A winch servo senses its drum's position through small gears under the gear deck, and this part brings the motion down to them. Take the mouth of the hexagon socket in the output shaft as the datum: the socket is 2.4 mm across flats and 3.4 deep, and faces down. From 0.4 to 7.7 mm below it lies a fixed hollow post, whose bore narrows upward from 3.35 to 3.2 mm. The gear to be driven, at 3:1, has 30 teeth of module 0.3 with -0.4 profile shift; it lies 8.3 to 9.6 mm below the datum, on an axis 6 mm away. Another gear turns beneath the part, on the output shaft's own axis, with its top 10 mm below the datum. The load is friction only, at up to 70 rpm, but no play is allowed in the socket. The part goes in from below. Yearly quantity: 20,000.

Only friction torque passes through, so one acetal moulding can be gear, stem and coupling together. Acetal also runs with little grease.

The ratio gives 10 teeth, with a +0.4 shift to hold the 6 mm centres. They are 1.6 mm long and cover the driven gear's 1.3 mm with a little to spare at each end.

The stem starts at 3.1 mm and tapers by 0.5° a side, as the mould needs. The post's bore narrows the same way, so the gap stays at about 0.13 mm all round.

At the top, a hexagon 2.8 mm long enters the socket. It is 0.08 mm over size across flats, so it presses in without play and holds the part up by itself. A 0.3 mm chamfer helps it find the socket at the far end of the post's bore.

The model, in FreeCAD:

```python
"""Feedback pinion, hexagon up; z = 0 on the gear's lower face, 9.7 mm below the mouth of the output shaft's socket."""

import FreeCAD as App
import Part
from FreeCAD import Vector
from math import acos, cos, pi, radians, sin, tan

DRAFT = 0.5
FEEDBACK_PINION = (0.3, 10, 0.4)
PRESSURE_ANGLE = 20


def tip_d(gear):
    module, teeth, shift = gear
    return module * (teeth + 2 + 2 * shift)


def root_d(gear):
    module, teeth, shift = gear
    return module * (teeth - 2.5 + 2 * shift)


LEAD_IN = 0.3
PLASTIC_PRESS = 0.08
BEARING_W = 3
Z_LOWER_BEARING = 26.6
RING_RELIEF = 0.3
HEX_AF, HEX_DEPTH = 2.4, 3.4  # takes the feedback pinion
Z_FEEDBACK_TOP = 21.8
STEM_D, STEM_PINION_L = 3.1, 1.6


def peg(d, z0, z1, angle=DRAFT):
    """A round boss, d across at z0."""
    r, height = d / 2, z1 - z0
    return Part.makeCone(r, r - height * tan(radians(angle)), height, Vector(0, 0, z0))


def polar(r, angle):
    return Vector(r * cos(angle), r * sin(angle), 0)


def half_tooth(gear, r):
    """Half the angle that an involute tooth takes up at radius r."""
    module, teeth, shift = gear
    a = radians(PRESSURE_ANGLE)
    b = acos(min(1, module * teeth / 2 * cos(a) / r))
    return (pi / 2 + 2 * shift * tan(a)) / teeth + tan(a) - a - tan(b) + b


def toothed(gear):
    """Outline of a spur gear with round roots, one tooth on +x."""
    module, teeth, _ = gear
    root, tip = root_d(gear) / 2, tip_d(gear) / 2
    start = max(root + module / 4, module * teeth / 2 * cos(radians(PRESSURE_ANGLE)))
    radii = [start + (tip - start) * (k / 4) ** 1.5 for k in range(5)]
    halves = [half_tooth(gear, r) for r in radii]
    flanks = []
    for side in (-1, 1):
        flank = Part.BSplineCurve()
        flank.interpolate([polar(r, side * h) for r, h in zip(radii, halves)])
        flanks.append(flank.toShape())
    tip_arc = Part.Arc(polar(tip, -halves[-1]), polar(tip, 0), polar(tip, halves[-1])).toShape()
    root_arc = Part.Arc(
        polar(start, halves[0]), polar(root, pi / teeth), polar(start, 2 * pi / teeth - halves[0])
    ).toShape()
    tooth = [flanks[0], tip_arc, flanks[1], root_arc]
    edges = [edge.rotated(Vector(), Vector(0, 0, 1), 360 * k / teeth) for k in range(teeth) for edge in tooth]
    return Part.Face(Part.Wire(edges))


socket = Z_LOWER_BEARING + BEARING_W + RING_RELIEF - (Z_FEEDBACK_TOP - STEM_PINION_L)
pinion = toothed(FEEDBACK_PINION).extrude(Vector(0, 0, STEM_PINION_L))
stem = peg(STEM_D, STEM_PINION_L, socket)

hex_r = (HEX_AF + PLASTIC_PRESS) / 2 / cos(pi / 6)
corners = [polar(hex_r, k * pi / 3) + Vector(0, 0, socket) for k in range(6)]
hexagon = Part.Face(Part.makePolygon(corners + corners[:1])).extrude(Vector(0, 0, HEX_DEPTH - 0.6))
top = socket + HEX_DEPTH - 0.6
hexagon = hexagon.makeChamfer(LEAD_IN, [e for e in hexagon.Edges if abs(e.CenterOfMass.z - top) < 1e-4])

result = pinion.multiFuse([stem, hexagon]).removeSplitter()
Part.show(result)
```
